Design the clockwise propeller (seen from above) of a 275 g quadcopter. Two fly and two are packed as spares, so 400,000 are needed a year.

Datum: the rotor axis and the top face of the upper shaft bearing.

- Lift 0.67 N in a hover and 1.2 N at full power. The drive gives 11 mN m continuously, and 16 mN m at 7,200 rpm. Design load 1.3 N.
- Shaft: 1.99 mm, ending 12 mm up, with a 1.25 mm cross hole at 10.5 mm.
- Bearing: inner ring 3.0 mm outside, outer ring from 4.24 mm. Keep 0.1 mm of float above the inner ring.
- A snap-on cap sits on the hub: 10.5 mm outside, 8.4 mm bore, with a 7.8 mm bead 0.3 to 0.45 mm above its rim. Its inside ends in a hemisphere of radius 4.2 mm, centred 2.1 mm above the rim.
- The next rotor's axis is 170 mm away. A motor dome reaches to 3 mm below the datum, up to 17 mm from the axis.
- The owner changes it with a small screwdriver. It will hit grass and walls.

Lift for little torque wants a large disc. At 156 mm across, neighbouring discs still clear each other by 14 mm. The two blades are 20 mm wide at radius 31 and flatten to 12 degrees at the tip. Half the design load, 0.65 N, acting 50 mm out from the hub, puts about 7 MPa on a root section of 9 x 1.8 mm. Moulded PA6 carries that, and bends in a knock.

The 2.06 mm bore slides on the shaft. A 1.2 mm screw through a lug and the cross hole takes torque and lift: clearance on one side, a 0.95 mm pilot on the other. The lug is longer on the pilot side, to balance the screw's head.

The hub is cored from below round a 3.8 mm boss, which faces the bearing's inner ring. On top, a 7.8 mm seat has two 0.15 mm barbs for the cap's bead, with a fingernail notch below each.

The model, in CadQuery:

```python
"""Propeller B, the clockwise one. The datum, the top face of the upper shaft bearing, is at z = 26."""

import math
import cadquery as cq

HUB_SCREW = 1.2
GEAR_HUB_D = 3.8
SHAFT_D = 2
SHAFT_Z = -4
SHAFT_L = 42
END_FLOAT = 0.2
TOWER_TOP = 26
PROP_R, BLADE_Z, BLADE_EDGE_R = 78, 30.6, 0.25
BLADE_PLAN = [(3, 4.1, -4), (13, 5.7, -6.3), (22, 6.8, -10.8), (31, 7.4, -12.6), (45, 7.6, -10.6), (60, 7.2, -8.2), (PROP_R, 6.3, -5.3)]
BLADE_TWIST = [(2, 25, 1.9), (21, 22, 1.45), (40, 16.5, 1.15), (59, 13.5, 1), (PROP_R + 0.5, 12, 0.9)]
HUB_D, HUB_Z, HUB_TOP = 11, 26.8, 33.6
CAP_SEAT_D = 7.8
CAP_SEAT_H = 1.6
CAP_BARB = 0.15
CAP_BARB_W = 3.6
CAP_RAMP = 30
NAIL_NOTCH, NAIL_NOTCH_R, HUB_CORE_D = (3.8, 0.8), 4.4, 7.4
CROSS_SCREW_Z, LUG_W, LUG_Y, LUG_TOP, HUB_PILOT = 36.5, 4.2, (-3.7, 2.4), SHAFT_Z + SHAFT_L + 0.2, 0.95


def lean(height, degrees=1):
    return abs(height) * math.tan(math.radians(degrees))


def pin(d, root, tip, draft=1):
    """A round boss or hole along z, d across at its tip and wider toward its root."""
    cone = cq.Solid.makeCone(d / 2 + lean(tip - root, draft), d / 2, abs(tip - root), cq.Vector(0, 0, root), cq.Vector(0, 0, tip - root))
    return cone.rotate(cq.Vector(0, 0, 0), cq.Vector(0, 0, 1), 20)


def turned(profile):
    """A body of revolution about z from (radius, z) points."""
    return cq.Workplane("XZ").polyline(profile).close().revolve(360, (0, 0, 0), (0, 1, 0))


def blade_section(x, pitch, thick):
    """A cambered section, wider than the blade."""
    slope, chord = math.tan(math.radians(pitch)), (8.5, 3, -2.5, -8, -13.5)
    camber, girth = (-0.55, 0.15, 0.2, -0.2, -0.9), (0.62, 1, 0.95, 0.75, 0.55)
    line = lambda side: [(y, BLADE_Z + y * slope + c + side * max(thick * g, 0.72) / 2) for y, c, g in zip(chord, camber, girth)]
    top, bottom = line(1), line(-1)
    return (
        cq.Workplane("YZ", origin=(x, 0, 0))
        .spline(top, parameters=range(5))
        .lineTo(*bottom[-1])
        .spline(bottom[-2::-1], parameters=range(5), includeCurrent=True)
        .close()
        .val()
    )


def blade_side(points, inward, r=3.5):
    """One long edge of the blade's plan and the arc that rounds its corner at the tip; inward is the sign of y toward the blade's middle."""
    edge = cq.Edge.makeSpline([cq.Vector(x, y, 0) for x, y in points])
    # The arc starts where a circle that touches the edge also touches the tip
    low, high = 0.9, 1.0
    for _ in range(40):
        middle = (low + high) / 2
        if edge.positionAt(middle).x - inward * r * edge.tangentAt(middle).y < PROP_R - r:
            low = middle
        else:
            high = middle
    tangent = edge.tangentAt(low)
    side = edge.trim(edge.paramAt(0.0), edge.paramAt(low))
    start = side.endPoint()
    arc = cq.Edge.makeTangentArc(start, tangent, cq.Vector(PROP_R, start.y + inward * r * tangent.x, 0))
    return side, arc


def blade_outline():
    lead, lead_arc = blade_side([(r, y) for r, y, _ in BLADE_PLAN], -1)
    trail, trail_arc = blade_side([(r, y) for r, _, y in BLADE_PLAN], 1)
    tip = cq.Edge.makeLine(lead_arc.endPoint(), trail_arc.endPoint())
    root = cq.Edge.makeLine(trail.startPoint(), lead.startPoint())
    return cq.Wire.assembleEdges([lead, lead_arc, tip, trail_arc, trail, root])


def blade():
    wing = cq.Workplane(obj=cq.Solid.makeLoft([blade_section(*row) for row in BLADE_TWIST]))
    wing = wing.intersect(cq.Workplane("XY").add(blade_outline()).toPending().extrude(45))
    return wing.edges().filter(lambda edge: edge.Center().x > 4 and edge.Length() > 1.5).fillet(BLADE_EDGE_R)


def make_propeller_ccw():
    foot, seat, seat_top = TOWER_TOP + END_FLOAT / 2, CAP_SEAT_D / 2, HUB_TOP + CAP_SEAT_H
    wing = blade()
    propeller = cq.Workplane(obj=pin(HUB_D - 0.2, HUB_Z, HUB_TOP, 0.8))
    propeller = propeller.union(wing).union(wing.rotate((0, 0, 0), (0, 0, 1), 180))

    # The cap's seat with two barbs, and the lug of the cross screw, whose longer side balances the screw's head
    propeller = propeller.union(turned([(0, HUB_TOP), (seat, HUB_TOP), (seat, seat_top - 0.1), (seat - 0.1, seat_top), (0, seat_top)]))
    barb = turned([
        (0, HUB_TOP + 0.45),
        (seat, HUB_TOP + 0.45),
        (seat + CAP_BARB, HUB_TOP + 0.45 + lean(CAP_BARB, 90 - CAP_RAMP)),
        (seat + CAP_BARB, HUB_TOP + 0.95),
        (seat - 0.1, seat_top),
        (0, seat_top),
    ])
    propeller = propeller.union(barb.intersect(cq.Workplane("XY", origin=(0, 0, HUB_TOP)).rect(CAP_BARB_W, HUB_D).extrude(CAP_SEAT_H)))
    crown = turned([(0, seat_top), (-LUG_Y[0], seat_top), (-LUG_Y[0] - 0.05, LUG_TOP - 1), (-LUG_Y[0] - 0.7, LUG_TOP), (0, LUG_TOP)])
    root = LUG_W / 2 + lean(LUG_TOP - seat_top)
    lug = (
        cq.Workplane("XZ", origin=(0, LUG_Y[1], 0))
        .polyline([(-root, seat_top), (root, seat_top), (LUG_W / 2, LUG_TOP), (-LUG_W / 2, LUG_TOP)])
        .close()
        .extrude(HUB_D)
    )
    propeller = propeller.union(crown.intersect(lug))

    # A notch for a fingernail under the cap's rim, at each barb
    notch_y = (NAIL_NOTCH_R + HUB_D) / 2
    propeller = propeller.cut(
        cq.Workplane("XY", origin=(0, 0, HUB_TOP - NAIL_NOTCH[1]))
        .pushPoints([(0, notch_y), (0, -notch_y)])
        .rect(NAIL_NOTCH[0], HUB_D - NAIL_NOTCH_R)
        .extrude(NAIL_NOTCH[1])
    )

    # The hub is cored from below, round a boss that stands on the upper bearing
    propeller = propeller.cut(cq.Workplane(obj=pin(HUB_CORE_D, HUB_Z - 0.1, HUB_TOP - 0.9)))
    propeller = propeller.union(cq.Workplane(obj=pin(GEAR_HUB_D, HUB_TOP, foot, 1.5)))
    bore_d = SHAFT_D + 0.06
    propeller = propeller.cut(cq.Workplane("XY", origin=(0, 0, foot - 0.1)).circle(bore_d / 2).extrude(LUG_TOP + 1 - foot + 0.1))
    propeller = propeller.cut(cq.Workplane(obj=pin(bore_d - 0.2, foot - 0.1, foot + 0.35, 45)))
    propeller = propeller.cut(cq.Workplane("XZ", origin=(0, 0, CROSS_SCREW_Z)).circle((HUB_SCREW + 0.1) / 2).extrude(-4))
    return propeller.cut(cq.Workplane("XZ", origin=(0, 0, CROSS_SCREW_Z)).circle(HUB_PILOT / 2).extrude(4))


result = make_propeller_ccw().mirror("YZ")
```
